Above the die of a manual tube bender, this part holds the upper ends of the pins that pull the tube round. It turns with a wheel below. Positions are (x, y) in mm from the main axis.

- It turns on a lined bush, 42 mm outside and 20 mm long. There is 21.6 mm of height for it.
- It rests on a 50 mm round post at (-5, -90) and a 40 x 80 mm post at (266, -86), long side along y. M16 threads: (-5, -90), (266, -60), (266, -112).
- Hook pin: 18 mm, at y -50, x 27 to 139 in steps of 28. It presses with up to 17 kN.
- Die pins: 22 mm, at x 49, 98 and 140, y 2.
- In the home position, fixed pins stand at (152, 29), 18 mm thick, and (195, 26), 32 mm. From there they pass round the +y and -x sides, at least 146 mm from the axis.
- 500 a year.

All the pins and posts stand upright, so a flat plate joins them. I use 20 mm S355, which matches the bush and leaves 1.6 mm of the height free. The hook pin then bears with 17,000 / (18 x 20) = 47 N/mm².

The outline is about 320 x 157 mm, just enough to cover both posts. Its long upper side cannot run straight to the far end, because the fixed pins stand there in the home position. So the side slopes down from x = 145, and a 150 mm radius blunts the corner beside the nearer pin. The left edge is only 32 mm from the axis, well inside the path of the fixed pins.

A laser cuts the outline. The bush seat, five hook holes and three die-pin holes are then reamed in a jig, since they must line up with the wheel's. The three 17.5 mm bolt holes have play, so the platform can settle on its pins before the bolts are tightened.

The model, in OpenSCAD:

```openscad
// Hook platform.

$fn = 96;

SLAB = 20;
CLEAR_M16 = 17.5;
DIE_PIN_D = 22;
PIN_D = 18;
HUB_BUSH_D = 42;  // ISO 3547 bushes, lined with PTFE to run dry
HOOK_HOLES = [for (i = [0:4]) [27 + 28 * i, -50]];  // the fourth suits the 1 inch die, with the hook on its pin turned toward the main axis
DIE_HOLES = [[49, 2], [98, 2], [140, 2]];
ROUND_POST_AT = [-5, -90];
FLAT_POST_AT = [266, -86];
FLAT_POST_PITCH = 52;
POST_BOLTS = [
    ROUND_POST_AT,
    for (side = [1, -1]) FLAT_POST_AT + [0, side * FLAT_POST_PITCH / 2]
];
PLATFORM = [[-32, 31, 10], [-32, -126, 25], [288, -126, 10], [288, -38, 15], [145, 24, 150]];

function xy(c) = [c[0], c[1]];
function unit(v) = v / norm(v);

// The arc of radius r that rounds corner p, between its neighbours a and b.
function corner_arc(a, p, b, r, steps = 24) =
    let (
        u = unit(a - p),
        v = unit(b - p),
        half = acos(u * v) / 2,
        centre = p + unit(u + v) * r / sin(half),
        from = p + u * r / tan(half) - centre,
        start = atan2(from[1], from[0]),
        sweep = 180 - 2 * half
    )
    [for (i = [0:steps])
        let (t = start + sweep * i / steps)
        centre + r * [cos(t), sin(t)]];

// A convex outline through corners [x, y, radius], counterclockwise.
module rounded(corners) {
    n = len(corners);
    polygon([
        for (i = [0:n - 1])
            each corner_arc(
                xy(corners[(i + n - 1) % n]),
                xy(corners[i]),
                xy(corners[(i + 1) % n]),
                corners[i][2]
            )
    ]);
}

module holes(d, places) {
    for (p = places)
        translate(p) circle(d = d);
}

module platform() {
    linear_extrude(SLAB)
        difference() {
            rounded(PLATFORM);
            holes(HUB_BUSH_D, [[0, 0]]);
            holes(PIN_D, HOOK_HOLES);
            holes(DIE_PIN_D, DIE_HOLES);
            holes(CLEAR_M16, POST_BOLTS);
        }
}

platform();
```
